Our water-jet machine cuts concrete under a steel hood. Stones and spray must not escape along its front, so a flexible apron hangs there and trails over rough ground.

Datum: the middle of the hood's mouth, in the plane of its lower rim.
- The front wall leans back 14 degrees. Extended down to 12 mm below the plane, its outer face is 275 mm forward.
- The wall has ten M6 threads in a row, 38 mm above the plane and 200 mm apart. A steel bar, 1,870 x 32 x 4 mm, clamps the apron there with M6 x 20 screws.
- The apron's underside lies 12 mm below the plane and reaches 624 mm forward.
- Side aprons of 10 mm meet it 935 mm to each side. A joining plate takes one M8 screw in this piece at each end, 818 mm out and 580 forward.

Hand tools only for replacement. 40 a year, plus spares.

It has to give way over rubble, stop stones and be cheap to replace. Natural rubber sheet does all three, and at 40 a year a moulded apron wouldn't repay its tool.

The sheet is 10 mm thick, so it lies level with the side aprons. Together with the 4 mm bar it leaves 6 mm of each M6 x 20 screw for the wall.

The piece is cut flat, 1,870 mm long and about 411 wide. Clamping bends it through 76 degrees, with 12 mm inside the bend, so that one edge lies up the wall and the rest runs forward.

The ten clamp holes are 8 mm for M6 screws, since rubber stretches and the row is 1.8 m long. The two holes for the joining plates are 9 mm.

The model, in CadQuery:

```python
"""Front skirt."""

import math
import cadquery as cq

SIDES = (1, -1)
CLEAR = {3: 3.4, 4: 4.5, 5: 5.5, 6: 6.6, 8: 9, 10: 11, 12: 13.5, 16: 17.5}


def row(count, pitch, middle=0):
    return [middle + (k - (count - 1) / 2) * pitch for k in range(count)]


def sin(angle):
    return math.sin(math.radians(angle))


def cos(angle):
    return math.cos(math.radians(angle))


SHROUD_H = 257
SHROUD_TOP = 208
SHROUD_LEAN = 14
BAR_X = 935
BAR_BOLTS = row(10, 200)
BAR_Z = 38
MAT_T = 10
MAT_Z = -12
MAT_FRONT = -624
FLAP_Z = 60
MAT_HOLE = 8
BEND_R = 12
SPLICE_BOLTS = [(968, -325), (968, -450), (968, -580), (1118, -580), (818, -580)]


def flank(z, out=0):
    """How far from the middle the shroud's wall is at this height, or a face that far outside it."""
    return SHROUD_TOP + (SHROUD_H - z) * math.tan(math.radians(SHROUD_LEAN)) + out / cos(SHROUD_LEAN)


outer_bend = (-flank(MAT_Z), MAT_Z)
inner_bend = (-flank(MAT_Z + MAT_T, MAT_T), MAT_Z + MAT_T)

part = (
    cq.Workplane("YZ")
    .polyline([
        (MAT_FRONT, MAT_Z),
        outer_bend,
        (-flank(FLAP_Z), FLAP_Z),
        (-flank(FLAP_Z) - MAT_T * cos(SHROUD_LEAN), FLAP_Z + MAT_T * sin(SHROUD_LEAN)),
        inner_bend,
        (MAT_FRONT, MAT_Z + MAT_T),
    ])
    .close()
    .extrude(BAR_X, both=True)
    .edges(cq.selectors.NearestToPointSelector((0, *inner_bend)))
    .fillet(BEND_R)
    .edges(cq.selectors.NearestToPointSelector((0, *outer_bend)))
    .fillet(BEND_R + MAT_T)
)

# A plane on the front wall, looking outward
wall = cq.Plane(
    origin=(0, -flank(BAR_Z), BAR_Z),
    xDir=(1, 0, 0),
    normal=(0, -cos(SHROUD_LEAN), sin(SHROUD_LEAN)),
)
bar_holes = (
    cq.Workplane(wall)
    .pushPoints([(x, 0) for x in BAR_BOLTS])
    .circle(MAT_HOLE / 2)
    .extrude(MAT_T)
)
splice_holes = (
    cq.Workplane("XY", origin=(0, 0, MAT_Z))
    .pushPoints([(side * x, y) for x, y in SPLICE_BOLTS if x < BAR_X for side in SIDES])
    .circle(CLEAR[8] / 2)
    .extrude(MAT_T)
)

result = part.cut(bar_holes).cut(splice_holes)
```
